The sole is the part of an excavator's plate compactor that beats the ground. Everything else that shakes is carried on its upper face.

Requirements, measured from its middle:
- Works in a 700 mm trench; at most 1,050 mm long; at least 0.34 m² flat on the ground
- Must ride over loose fill when dragged lengthwise, in either direction
- Four brackets stand on it. Their feet reach 315 mm to the front and rear, and their outer faces meet the sole 241 mm out to each side. Gussets outside them need another 55 mm. Rails and lugs stand between them, and all need a flat base.
- 40 kN of push from the boom, and 35 kN that goes round at about 2,200 rpm
- Stones, sand and wet clay
- The whole machine may weigh 500 kg, and everything except the sole takes about 320 kg.
- 300 a year

Stones and sand call for wear steel, here 450 HB plate, 25 mm thick. It weighs about 112 kg. Double the thickness would take the machine past 500 kg.

The brackets' feet set the flat part at 630 mm. With a width of 610 mm that puts 0.384 m² on the ground, leaves 64 mm outside the brackets for the gussets, and leaves 45 mm on each side in the trench.

Both ends turn up 30°, so the plate rides over fill whichever way it is dragged. The inside radius is 100 mm, four thicknesses, because this steel cracks on a tighter bend. That makes the sole 929 mm long. The raised corners are clipped by 70 mm.

It is plasma cut, bent on a press brake and preheated before welding. No close fit is asked of it: faces that must be true are machined on the parts welded to it.

The part in CadQuery (millimetres):

```python
"""Sole."""

from math import cos, radians, sin
import cadquery as cq

SOLE_L, SOLE_W, SOLE_T, SOLE_FLAT = 929, 610, 25, 630
NOSE_R, NOSE_ANGLE, NOSE_CLIP = 4 * SOLE_T, 30, 70  # wear plate cracks on a tighter radius
NOSE_L = ((SOLE_L - SOLE_FLAT) / 2 - (NOSE_R + SOLE_T) * sin(radians(NOSE_ANGLE))) / cos(radians(NOSE_ANGLE))

flat = cq.Workplane("XY").box(SOLE_W, SOLE_FLAT / 2, SOLE_T, centered=(True, False, False))

centre = (0, SOLE_FLAT / 2, SOLE_T + NOSE_R)
bend = (
    cq.Workplane("XZ", origin=centre)
    .moveTo(0, -NOSE_R - SOLE_T / 2)
    .rect(SOLE_W, SOLE_T)
    .revolve(NOSE_ANGLE, (0, 0), (1, 0))
)

nose = (
    cq.Workplane("XY", origin=centre)
    .transformed(rotate=(NOSE_ANGLE, 0, 0))
    .workplane(offset=-SOLE_T - NOSE_R)
    .polyline([
        (-SOLE_W / 2, 0),
        (SOLE_W / 2, 0),
        (SOLE_W / 2, NOSE_L - NOSE_CLIP),
        (SOLE_W / 2 - NOSE_CLIP, NOSE_L),
        (-SOLE_W / 2 + NOSE_CLIP, NOSE_L),
        (-SOLE_W / 2, NOSE_L - NOSE_CLIP),
    ])
    .close()
    .extrude(SOLE_T)
)

half = flat.union(bend).union(nose)
result = half.union(half.mirror("XZ"))
```
